The tether of an underwater vehicle pulls on a boom that hinges between two welded aluminium cheeks. Something must end its travel when it lies level, and again when it stands upright.

Measure from the hinge pin's axis. The boom is a box 100 mm square with 10 mm walls, centred on the pin. The cheeks' inner faces are 108 mm apart. Each stop should meet the boom's face, which is 50 mm from the axis, at a point 110 mm along the boom. Behind that face the cheeks leave 48 mm for the stop.

A 10 kN snatch acts across the boom, 475 mm from the pin. The piece works in sea water. The yearly need is two.

The snatch reaches the stop as 10 × 475 / 110 = 43 kN. A round bar across the cheeks suits this: it meets the boom along a line wherever the weld pulls it, and has no edge to dig in.

I saw it from 35 mm bar, 108 mm long, to fill the gap between the cheeks. There is no other machining. It is 5052-H32, so that it welds to the cheeks and makes no galvanic pair with them.

The boom's two side walls carry the load, and their middles lie 9 mm from the cheeks. Bending is therefore 21.6 kN × 9 mm = 194 N m, which gives 46 MPa in the bar. The alloy bears about 65 MPa beside a weld. Mean shear at each end is 22 MPa. The bar takes 35 of the 48 mm behind the boom, which leaves 13 mm there for a fillet weld. On the boom's side there is less room: the boom passes 4 mm from each cheek, and would land on a larger fillet. So the weld is 8 mm round the three quarters away from the boom, and 3 mm at most on the quarter that faces it. The 8 mm part alone has a throat of 82 × 5.7 mm, and takes the 21.6 kN at a mean shear of 46 MPa; 5356 filler shears at about 117 MPa.

CAD program (CadQuery, mm):

```python
"""Boom stop, drawn about its own axis, with z = 0 at one cheek's inner face.

The hinge pin's axis is parallel to z: 110 mm away along the boom, and 67.5 mm across it.
"""

import cadquery as cq

BOOM_BOX = 100
BOOM_STOP = (35, 110)

BOOM_FORK = BOOM_BOX + 8

result = cq.Workplane("XY").circle(BOOM_STOP[0] / 2).extrude(BOOM_FORK)
```
